Design the deck that carries the sliding stage of a bench wafer machine and lets a lift, 122 mm wide and reaching 240.5 mm forward, pass through it. In mm right and forward from the middle of its rear edge, it meets a bulkhead with M4 clearance holes at ±95 and ±130 and seats for 4 mm dowels at ±78, all 5 mm above the posts' tops; posts with M6 threads at (±119, 293.8); spacers for M5 screws at (±138, 287); a stepper with a 22 mm pilot and M3 holes 31 mm square at (-60, 274); two rail carriages, 27 mm wide, at (-95.5, 246 and 284), whose place sets the gear mesh; and a roller block at (88, 290). The cabinet's skin limits it to ±151.3 and 303.8, the carriages load it with 59 N × 0.12 m + 20 N × 0.30 m = 13 N m, and 60 are built a year.

Motor, carriages and roller are all fixed to one plate, so that their distances do not depend on joints. I mill it from both faces of 6061 aluminium, 10 mm thick, and anodise it black.

The well, 126 × 244 mm and open to the rear, leaves the lift 2 mm at each side and 3.5 mm in front. That makes the deck a U. Beside the well its left limb is 88 mm wide, or about 73 mm without the holes for the carriages' screws and dowel. There 13 N m over 73 × 10² / 6 = 1,220 mm³ gives about 11 MPa.

Two 4 mm dowel holes lie 51 mm to the left of the motor's axis. The carriages are pushed against these dowels as they are screwed down, which sets the pinion's distance from the rack.

The rear edge has four M4 threads, 13.5 mm deep, for the bulkhead's screws, and two reamed holes whose dowels set the deck's height and side position.

CAD program (build123d, mm):

```python
"""Sub deck."""

from build123d import *

UP = (0, 0, 1)
DOWN = (0, 0, -1)
FRONT = (0, -1, 0)
REAR = (0, 1, 0)
LEFT = (-1, 0, 0)
SIDES = (-1, 1)
BELOW = (Align.CENTER, Align.CENTER, Align.MAX)
PITCH = {2: 0.4, 3: 0.5, 4: 0.7, 5: 0.8, 6: 1, 8: 1.25}
CLEAR = {2: 2.4, 3: 3.4, 4: 4.5, 5: 5.5, 6: 6.6, 8: 9}
COUNTERBORE = {3: 6.5, 4: 8, 5: 10, 6: 11}
SUNK = {m: m + 0.5 for m in COUNTERBORE}
LEAD_IN = 0.5
WELL_R = 5.5
DOWEL_D, DOWEL_L, DOWEL_OUT = 4, 10, 4  # ISO 2338, and how far it stands out of the piece that it is pressed in
DOWEL_SEAT = DOWEL_OUT + 1
HALF = 152.5
DEPTH = 305
CORNER_R = 12
SKIN = 1.2
INNER = HALF - SKIN
INNER_FRONT = SKIN - DEPTH
GROMMET_D = 22
SUB_TOP, SUB_T, WELL_HALF, WELL_FRONT = 377, 10, 63, -244
SUB_Z = SUB_TOP - SUB_T
POST = 20
POST_X = 119
POST_Y = INNER_FRONT + POST / 2
SPACER_X = 138
SPACER_Y = -287
SUB_SCREW_X = (95, 130)
SUB_DOWEL_X = 78
PARTITION_SCREWS = [(s * 80, y) for s in SIDES for y in (-35, -215)]
WELL_WALL_SCREWS = [(x, -258) for x in (-27, 55)]
CABINET_SIDE_Y = (-250, -40)
SHUTTLE_STROKE = 225
RAIL_X = -95.5
CARRIAGE, CARRIAGE_Y, CARRIAGE_SPAN, CARRIAGE_SUNK = (27, 34.7, 13), -265, 38, 4  # two carriages take the overhang
CARRIAGE_HOLES = [(s * 7.5, t * 10) for s in SIDES for t in SIDES]
PAD_HOLES = [(x, y + t * CARRIAGE_SPAN / 2) for t in SIDES for y, x in CARRIAGE_HOLES]
CARRIAGE_SCREWS = [(RAIL_X + x, CARRIAGE_Y + y) for x, y in PAD_HOLES]
MOTOR_X = -60
MOTOR_Y = -274
MOTOR_HOLES = 31
MOTOR_PILOT = 22
MOTOR_SEAT = MOTOR_PILOT + 0.1
CARRIAGE_DOWELS = [(RAIL_X - (CARRIAGE[0] + DOWEL_D) / 2, CARRIAGE_Y + t * 24) for t in SIDES]
ROLLER_Y = -290
ROLLER_BLOCK_X = 88
ROLLER_SCREW_DY = 8
DOG = (10, 20, 12.5)
DOG_X = 70
DOG_Y = -24
BUFFER_D = 12
BUFFER_Y = (DOG_Y - SHUTTLE_STROKE - (DOG[1] + BUFFER_D) / 2, DOG_Y + (DOG[1] + BUFFER_D) / 2)
FLAG_X = -38.5
SLOT_SENSOR_Y = (-249.5, -298)
SLOT_SENSOR_HOLES = 19
GUARD_X = 62.5
GUARD_SCREWS = [(8, y) for y in (40, 120, 200)]
CHAIN_R = 28
CHAIN_PITCH = 10
CHAIN_LINKS = 22
CHAIN_BENT = 9
CHAIN_END, CHAIN_SCREW_DX = (20, 10, 2.5), (8.5, 15.5)
CHAIN_SPARE = 5  # stays straight at the moving bracket with the stage out; with the stage in, 12.5 does at the fixed one
STAGE_CHAIN_X = 87
CHAIN_Y = -23
CHAIN_X, CHAIN_BEND_Y, CHAIN_RUN = STAGE_CHAIN_X + 2 * CHAIN_R, CHAIN_Y - SHUTTLE_STROKE - CHAIN_SPARE, (CHAIN_LINKS - CHAIN_BENT) * CHAIN_PITCH - CHAIN_SPARE
DECK_CHAIN_SCREWS = [(CHAIN_X - dx, CHAIN_BEND_Y + CHAIN_RUN + CHAIN_END[1] / 2) for dx in CHAIN_SCREW_DX]
CHAIN_WAY = (134, -84)
SENSOR_WAY = (-15, -276)
SUB_CABLE_D = 16
DECK_SADDLES = {name: ((x, y, SUB_Z), DOWN, way) for name, x, y, way in (
    ("deck rear", 108, -140, FRONT), ("deck front", 108, -225, FRONT), ("sensor fork", 12, -275, LEFT),
    ("motor rear", 134, -160, FRONT), ("motor middle", 134, -235, FRONT), ("motor front", 36, -292, LEFT))}


def on(way, points):
    """Places on a face that looks along way."""
    return [Plane(origin=point, z_dir=way).location for point in points]


def feet(*tables):
    """Where the tie points of these tables stand."""
    return [foot for table in tables for foot, _, _ in table.values()]


def square(x, y, pitch):
    return [(x + s * pitch / 2, y + t * pitch / 2) for s in SIDES for t in SIDES]


def span(u0, u1, v0, v1, radius=0, mode=Mode.ADD):
    """A rectangle between its edges, in the open sketch."""
    with Locations(((u0 + u1) / 2, (v0 + v1) / 2)):
        if radius:
            RectangleRounded(abs(u1 - u0), abs(v1 - v0), radius, mode=mode)
        else:
            Rectangle(abs(u1 - u0), abs(v1 - v0), mode=mode)


def bored(places, d, depth):
    with Locations(*places):
        Cylinder(d / 2, depth, align=BELOW, mode=Mode.SUBTRACT)


def tapped(places, m, depth):
    """A blind thread, drilled two pitches deeper."""
    bored(places, m, depth)
    bored(places, m - PITCH[m], depth + 2 * PITCH[m])


def seat(places, d, depth):
    """A reamed or bored hole with a lead-in."""
    bored(places, d, depth)
    with Locations(*places):
        Cone(d / 2, d / 2 + LEAD_IN, LEAD_IN, align=BELOW, mode=Mode.SUBTRACT)


def dowelled(places, pressed=False):
    seat(places, DOWEL_D, DOWEL_L - DOWEL_OUT + 1 if pressed else DOWEL_SEAT)


def counterbored(places, m, depth):
    bored(places, CLEAR[m], depth)
    bored(places, COUNTERBORE[m], SUNK[m])


def guard_screws():
    return [(s * (GUARD_X + x), WELL_FRONT + y) for s in SIDES for x, y in GUARD_SCREWS]


def top(points):
    return on(UP, [(x, y, SUB_T) for x, y in points])

with BuildPart() as deck:
    with BuildSketch() as outline:
        span(-INNER, INNER, INNER_FRONT, 0)
        fillet(outline.vertices().group_by(Axis.Y)[0], CORNER_R - SKIN)
        RectangleRounded(2 * WELL_HALF, -2 * WELL_FRONT, WELL_R, mode=Mode.SUBTRACT)
    extrude(amount=SUB_T)
    counterbored(top([(s * POST_X, POST_Y) for s in SIDES]), 6, SUB_T)
    bored(top([(s * SPACER_X, SPACER_Y) for s in SIDES]), CLEAR[5], SUB_T)
    bored(top(PARTITION_SCREWS + WELL_WALL_SCREWS + [foot[:2] for foot in feet(DECK_SADDLES)]), 4, SUB_T)
    seat(on(DOWN, [(MOTOR_X, MOTOR_Y)]), MOTOR_SEAT, SUB_T)
    counterbored(top(square(MOTOR_X, MOTOR_Y, MOTOR_HOLES)), 3, SUB_T)
    bored(on(DOWN, CARRIAGE_SCREWS), CLEAR[3], SUB_T)
    bored(on(DOWN, CARRIAGE_SCREWS), COUNTERBORE[3], CARRIAGE_SUNK)
    bored(top([(DOG_X, y) for y in BUFFER_Y] + DECK_CHAIN_SCREWS + guard_screws()), 3, SUB_T)
    bored(top(CARRIAGE_DOWELS), DOWEL_D, SUB_T)
    bored(top([(ROLLER_BLOCK_X, ROLLER_Y + t * ROLLER_SCREW_DY) for t in SIDES]), 3, SUB_T)
    bored(top([(FLAG_X + s * SLOT_SENSOR_HOLES / 2, y) for s in SIDES for y in SLOT_SENSOR_Y]), 3, SUB_T)
    bored(top([SENSOR_WAY]), SUB_CABLE_D, SUB_T)
    bored(top([CHAIN_WAY]), GROMMET_D, SUB_T)
    tapped(on(REAR, [(s * x, 0, SUB_T / 2) for s in SIDES for x in SUB_SCREW_X]), 4, 13.5)
    dowelled(on(REAR, [(s * SUB_DOWEL_X, 0, SUB_T / 2) for s in SIDES]), pressed=True)
    for s in SIDES:
        tapped(on((s, 0, 0), [(s * INNER, y, SUB_T / 2) for y in CABINET_SIDE_Y]), 3, 8)

result = deck.part
```
